This is the face half of a dashboard fragrance robot's head. Datum: head centre, X sideways, Y rearward, Z up.

- Rear half: meets at Y 0 on a rounded outline, 51.6 x 39.6 mm; its 1.7 mm pins are at X ±14.5, Z 13.2.
- Inner frame: bears at Y −6.8, with 1.7 mm screws at X ±17.3, Z −7.5.
- Window: 36.6 x 30 x 2 mm on 0.15 mm tape, front at Y −21, with a 9.3 mm hole for the mouth.
- Mist spout: 8.8 mm, axis at Z −5.6, end at Y −17.05, carrying an 8.5 x 1.2 mm O-ring.
- Light boxes: 10.6 mm square at X ±9.55, Z 4; screw at Z 9.4, seat at Y −14.2.
- On the seam: 2.2 mm antenna stalks from X ±9.6, Z 19.3, leaning out 16°; a 6 mm button on top; a 27.2 mm neck below, with a 1.2 mm thick lug on each side that reaches 15 mm from the axis, its underside at Z −15.7.

A palm presses the crown with 50 N at Y −6. A hard twist of the head on its screwed bottle puts 2 N m through this shell to the frame. Hot sun, gloss finish, 100,000 a year.

At 100,000 a year, with this many fittings on one gloss skin, the shell is injection moulded in ABS, in a heat-resistant grade, and lacquered. The fittings draw along Y, most with 0.7° of draft. The wall is 1.8 mm; ribs are 0.7 mm at their ends, and draft thickens the longest to about 1.1 mm near the face, some 60% of the wall. Ribs of 1.3 mm would reach 1.7 mm there, almost the wall's own thickness, and sink marks would be likely to show on the gloss crown.

The palm's 50 N lands almost over the frame's seat, so each screw boss takes about 25 N. Ribs tie both bosses to the wall; the upright one under each, at least 0.7 mm thick over some 9 mm, carries that at about 4 MPa. The twist is the harder load: over the 34.6 mm between the screws, 2 N m is up to 58 N, which presses one boss onto the frame and pulls at the other's screw. That makes about 6 MPa in the boss's 9.8 mm² ring and 5 MPa of shear over 2.3 mm of full thread, both well within ABS.

The window's seat lies 2.15 mm behind its front, on a 1.6 mm floor. A 9 mm ring stands through it as the mouth, with a 7.2 mm bore. Behind the floor a collar of 10.7 mm bore leaves 0.95 mm for the 1.2 mm O-ring, a squeeze of a fifth.

Neck, button and antennae each get half a hole at the seam, so neck and button can be laid in before the head is closed. A 1.6 mm lip locates the rear half, and a 0.25 mm groove makes the joint a deliberate line.

The part in build123d (millimetres):

```python
"""Front shell."""

import functools
import math
from build123d import *

DRAFT = 0.7
SLOPE = math.tan(math.radians(DRAFT))
PLAY, LEAD_IN = 0.1, 0.3  # clearance a side between moulded pieces, and their chamfers
HEAD_W, HEAD_H, HEAD_FULLNESS = 51.6, 39.6, 2.7
FRONT = (-20.5, 34.6, 28.4, 3.2, 2.3)  # y of the end; its width, height and fullness; fullness in side view
WALL = 1.8
LAP_SKIN, LAP_H = 0.7, 1.6
GATE_STUB = 0.5
SEAM_GROOVE = 0.25  # the line round the head, where the shells meet
RIB_T, RIB_ROOT = 0.7, 0.6  # thin at their ends, as draft thickens them toward the face; ribs run in to RIB_ROOT under the outside
PIN_X = 14.5
PIN_Z = 13.2
PIN_D = 1.7
PIN_BOSS_D = 3.7
PIN_CORE_L, MOUNT_CORE_L = 17, 10.5  # the bosses are cored down to the wall
FACE_W, FACE_H, FACE_FULLNESS, FACE_PLAY, FACE_BEVEL_Y = 36.6, 30, 3.15, 0.15, -20.1
FACE_Y = -21
WINDOW_T = 2
GATE_POCKET_R = 2  # the window is gated on its back by the top edge, where tape and recess leave room for the stub
MASK_T = 0.15
FLOOR_T = 1.6
RECESS_Y = FACE_Y + WINDOW_T + MASK_T
FLOOR_Y = RECESS_Y + FLOOR_T
EYE_X = 9.55
EYE_Z = 4
EYE_W = 10.6
EYE_R = 2
BAFFLE_T = 1
BAFFLE_SCREW_Z = 9.4
BAFFLE_Y = -13.2
MOUTH_Z, MOUTH_D, MOUTH_RING_D = -5.6, 7.2, 9
NECK_TOP_D = 27.2
LUG_R, LUG_Z, LUG_T, LUG_ANGLE, KEEPER_X, KEEPER_T = 15, -15.7, 1.2, 24, 14.5, 0.7
LUG_PLAY, LUG_SIDE_PLAY = 0.2, 0.8  # the lugs only keep the neck from pulling off; no twist reaches the shells by them
ANTENNA_X = 9.6
ANTENNA_Z = 19.3
ANTENNA_LEAN = 16
ANTENNA_D = 2.2
ANTENNA_ROOT = 4.5
ANTENNA_FLOOR = 1  # what the rib leaves under the spring's end
SOCKET_D = ANTENNA_D + 2 * PLAY
BUTTON_D = 6
BUTTON_PLAY = 0.2
BUTTON_FLOAT = 0.4
BUTTON_SEAT_Z = HEAD_H / 2 - WALL - 0.15 - BUTTON_FLOAT
PILOT_D = 1.35
BOSS_D = 3.8
MOUNT_X = 17.3
MOUNT_Z = -7.5
WEB_Y = -6.8
COLLAR_BORE = 10.7
COLLAR_H = 2.7
UP = (Align.CENTER, Align.CENTER, Align.MIN)
CUT, KEEP = Mode.SUBTRACT, Mode.INTERSECT


def forward(y):
    """The plane across the head at y that looks out of the face."""
    return Plane((0, y, 0), x_dir=(1, 0, 0), z_dir=(0, -1, 0))


def backward(y):
    """The plane across the head at y that looks to the rear."""
    return Plane((0, y, 0), x_dir=(-1, 0, 0), z_dir=(0, 1, 0))


def pair(x, y):
    return [(-x, y), (x, y)]


def grown(size, length):
    """The size at the root of a drafted feature that ends at this size."""
    return size + 2 * SLOPE * length


def pilot_mouth():
    """The lead-in of a screw's pilot hole, under z = 0."""
    return Pos(0, 0, -LEAD_IN) * Solid.make_cone(PILOT_D / 2, PILOT_D / 2 + LEAD_IN, LEAD_IN)


def oval(width, height, fullness, count=32):
    """A rounded-box outline: fullness 2 is an ellipse, more is squarer."""
    points = []
    for k in range(count):
        c, s = math.cos(2 * math.pi * k / count), math.sin(2 * math.pi * k / count)
        reach = (abs(c) ** fullness + abs(s) ** fullness) ** (-1 / fullness)
        points.append(Vector(width / 2 * reach * c, height / 2 * reach * s))
    return Face(Wire([Edge.make_spline(points, periodic=True, parameters=list(range(count + 1)))]))


def seam_oval(inset):
    return oval(HEAD_W - 2 * inset, HEAD_H - 2 * inset, HEAD_FULLNESS)


def face_oval(inset=0.0):
    return oval(FACE_W - 2 * inset, FACE_H - 2 * inset, FACE_FULLNESS)


@functools.cache
def head_form(half, inset=0.0, past=0.0):
    """One half of the head as a solid, inset under its outside and run on past the seam."""
    end_y, end_w, end_h, end_fullness, side_fullness = half
    way, depth = math.copysign(1, end_y), abs(end_y) - inset
    rows = [(-past, 0)] if past else []
    for k in range(14):
        c, s = math.cos(math.radians(6.7 * k)), math.sin(math.radians(6.7 * k))
        reach = (c**side_fullness + s**side_fullness) ** (-1 / side_fullness)
        rows.append((depth * reach * s, 1 - reach * c))
    with BuildPart() as form:
        for along, closed in rows:
            less = 2 * (inset + SLOPE * along * (1 - closed))
            with BuildSketch(forward(way * along)):
                add(oval(HEAD_W + (end_w - HEAD_W) * closed - less, HEAD_H + (end_h - HEAD_H) * closed - less,
                         HEAD_FULLNESS + (end_fullness - HEAD_FULLNESS) * closed))
        loft()
    return form.part


def antenna_root(side):
    """Where an antenna leaves the crown: Z along the spring, X outward."""
    return Rot(0, 0, 90 - 90 * side) * Pos(ANTENNA_X, 0, ANTENNA_Z) * Rot(0, ANTENNA_LEAN, 0)


def seam_ribs(half):
    """Ribs that both shells have at the seam: two back the antenna springs, two keep the neck's lugs."""
    start = backward if half is FRONT else forward
    length = abs(half[0])
    lean, below = math.radians(ANTENNA_LEAN), (ANTENNA_ROOT + ANTENNA_FLOOR) / 2
    with BuildPart() as ribs:
        with BuildSketch(start(half[0])):
            for side in (-1, 1):
                with Locations((side * (ANTENNA_X - below * math.sin(lean)), ANTENNA_Z - below * math.cos(lean))):
                    Rectangle(grown(RIB_T, length), grown(2 * below, length), rotation=-side * ANTENNA_LEAN)
            with Locations(*pair(KEEPER_X, LUG_Z - 0.6)):
                Rectangle(grown(KEEPER_T, length), grown(6, length))
        extrude(amount=length, taper=DRAFT)
        # slots for the lugs, flared toward the seam
        with BuildSketch(Plane.YZ):
            end, gap = LUG_R * math.sin(math.radians(LUG_ANGLE / 2)) + LUG_SIDE_PLAY, LUG_T / 2 + LUG_PLAY
            with Locations((0, LUG_Z + LUG_T / 2)):
                Rectangle(2 * end, 2 * gap)
                RegularPolygon(gap + 2 * LEAD_IN, 4)
        extrude(amount=LUG_R + 0.5, both=True, mode=CUT)
    return ribs.part


def seam_holes():
    """The holes that the two shells share: neck, button and antennae."""
    with BuildPart() as holes:
        with Locations((0, 0, -HEAD_H / 2 - 1)):
            Cylinder(NECK_TOP_D / 2 + 2 * PLAY, 6, align=UP)
        with Locations((0, 0, BUTTON_SEAT_Z - 1)):
            Cylinder(BUTTON_D / 2 + BUTTON_PLAY, 5, align=UP)
        with Locations(*(antenna_root(side) * Pos(0, 0, -ANTENNA_ROOT) for side in (-1, 1))):
            Cylinder(SOCKET_D / 2, ANTENNA_ROOT, align=UP)
        with Locations(*(antenna_root(side) * Pos(0, 0, -LEAD_IN) for side in (-1, 1))):
            Cone(SOCKET_D / 2, SOCKET_D / 2 + 1, 1.2, align=UP)
    return holes.part


def gate_pocket():
    """Room for the stub of the window's gate."""
    with BuildSketch() as pocket:
        with Locations((0, FACE_H / 2)):
            Circle(GATE_POCKET_R)
        add(face_oval(-FACE_PLAY), mode=KEEP)
    return pocket.sketch


def face_recess():
    """The window's recess round the mouth ring, with the eye openings and the mouth through its floor."""
    with BuildPart() as recess:
        with BuildSketch(forward(RECESS_Y)):
            add(face_oval(-FACE_PLAY))
        for flare in (0, 2):
            with BuildSketch(forward(FACE_BEVEL_Y - flare)):
                add(face_oval(-FACE_PLAY - flare))
        loft(ruled=True)
        with BuildSketch(Plane((0, 0, MOUTH_Z))):
            with BuildLine():
                Polyline((0, RECESS_Y), (MOUTH_RING_D / 2, RECESS_Y), (MOUTH_RING_D / 2, FACE_Y), (0, FACE_Y), close=True)
            make_face()
            fillet(vertices().group_by(Axis.Y)[0].sort_by(Axis.X)[-1], 0.3)
        revolve(axis=Axis((0, 0, MOUTH_Z), (0, 1, 0)), mode=CUT)
        with BuildSketch(Plane((0, 0, MOUTH_Z))):
            Polygon((0, FACE_Y - 0.1), (MOUTH_D / 2 + 0.3, FACE_Y - 0.1), (MOUTH_D / 2, FACE_Y + 0.2), (MOUTH_D / 2 - 0.05, FLOOR_Y), (0, FLOOR_Y), align=None)
        revolve(axis=Axis((0, 0, MOUTH_Z), (0, 1, 0)))
        with BuildSketch(forward(FLOOR_Y)):
            with Locations(*pair(EYE_X, EYE_Z)):
                RectangleRounded(EYE_W + 0.3, EYE_W + 0.3, EYE_R + 0.15)
        extrude(amount=FLOOR_T)
        with BuildSketch(forward(RECESS_Y)):
            add(gate_pocket())
        extrude(amount=-GATE_STUB)
    return recess.part


def pin_bosses(half, diameter):
    """Two posts under the crown that meet at the seam, each tied to the wall."""
    start = backward if half is FRONT else forward
    length = abs(half[0])
    with BuildPart() as bosses:
        with BuildSketch(start(half[0])):
            with Locations(*pair(PIN_X, PIN_Z)):
                Circle(grown(diameter, length) / 2)
        extrude(amount=length, taper=DRAFT)
        with BuildSketch(start(half[0])):
            for side in (-1, 1):
                with Locations((side * (PIN_X + 1.5), PIN_Z + 2.6)):
                    Rectangle(grown(RIB_T, length), 6, rotation=-side * 30)
        extrude(amount=length - LAP_H - 0.5, taper=DRAFT)
    return bosses.part


mount_l, pin_l = WEB_Y - FRONT[0], -FRONT[0]
with BuildPart() as fittings:
    add(seam_ribs(FRONT))
    # bosses for the inner frame's screws, tied to the side wall and the head's underside
    with BuildSketch(backward(FRONT[0])):
        with Locations(*pair(MOUNT_X, MOUNT_Z)):
            Circle(grown(BOSS_D, mount_l) / 2)
    extrude(amount=mount_l, taper=DRAFT)
    with BuildSketch(backward(FRONT[0])):
        with Locations(*pair(MOUNT_X + 4, MOUNT_Z)):
            Rectangle(8, grown(RIB_T, mount_l))
        with Locations(*pair(MOUNT_X, MOUNT_Z - 5)):
            Rectangle(grown(RIB_T, mount_l), 10)
    extrude(amount=mount_l - 1.5, taper=DRAFT)
    # bosses for the rear shell's pins
    add(pin_bosses(FRONT, PIN_BOSS_D))
    add(head_form(FRONT, RIB_ROOT, 1), mode=KEEP)
with BuildPart() as lip:
    with BuildSketch(backward(-0.5)):
        add(seam_oval(LAP_SKIN + PLAY))
    extrude(amount=LAP_H + 0.5)
    with BuildSketch(backward(0)):
        with Locations((0, -HEAD_H / 2)):
            Rectangle(2 * LUG_R + 0.8, 12)
        with Locations((0, HEAD_H / 2)):
            Rectangle(2 * ANTENNA_X + 3, 8)
    extrude(amount=LAP_H, mode=CUT)
with BuildPart() as room:
    add(head_form(FRONT, WALL, LAP_H + 0.7))
    split(bisect_by=backward(FLOOR_Y))
with BuildPart() as shell:
    add(head_form(FRONT))
    add(lip.part)
    add(room.part, mode=CUT)
    add(fittings.part)
    # the groove that marks the seam
    with BuildSketch(forward(0)):
        add(seam_oval(-1))
        add(seam_oval(SEAM_GROOVE), mode=CUT)
    extrude(amount=SEAM_GROOVE, mode=CUT)
    # the window's seat, and the ring that stands through it as the mouth
    with BuildSketch(forward(RECESS_Y)):
        with Locations((0, MOUTH_Z)):
            Circle(MOUTH_RING_D / 2 + 1)
    extrude(amount=RECESS_Y - FACE_Y)
    add(face_recess(), mode=CUT)
    # collar for the mouth cone's spout and its O-ring, with a lead-in
    with BuildSketch(Plane((0, 0, MOUTH_Z))):
        bore, top = COLLAR_BORE / 2, FLOOR_Y + COLLAR_H
        Polygon((bore, FLOOR_Y), (bore + 1.1, FLOOR_Y), (bore + 1.05, top), (bore + LEAD_IN, top), (bore, top - 2 * LEAD_IN), align=None)
    revolve(axis=Axis((0, 0, MOUTH_Z), (0, 1, 0)))
    # boss for the baffle's screw
    with BuildSketch(backward(FLOOR_Y)):
        with Locations((0, BAFFLE_SCREW_Z)):
            Circle(BOSS_D / 2)
    extrude(amount=BAFFLE_Y - BAFFLE_T - FLOOR_Y, taper=DRAFT)
    with BuildSketch(forward(BAFFLE_Y)):
        with Locations((0, BAFFLE_SCREW_Z)):
            Circle(PILOT_D / 2)
    extrude(amount=BAFFLE_Y - RECESS_Y, mode=CUT)
    with BuildSketch(forward(WEB_Y)):
        with Locations(*pair(MOUNT_X, MOUNT_Z)):
            Circle(grown(PILOT_D, 2) / 2)
    extrude(amount=MOUNT_CORE_L, taper=DRAFT, mode=CUT)
    with Locations(backward(BAFFLE_Y - BAFFLE_T) * Pos(0, BAFFLE_SCREW_Z), *(backward(WEB_Y) * Pos(*place) for place in pair(MOUNT_X, MOUNT_Z))):
        add(pilot_mouth(), mode=CUT)
    with BuildSketch(forward(0)):
        with Locations(*pair(PIN_X, PIN_Z)):
            Circle(PIN_D / 2 + PLAY)
    extrude(amount=PIN_CORE_L, taper=DRAFT, mode=CUT)
    add(seam_holes(), mode=CUT)

result = shell.part
```
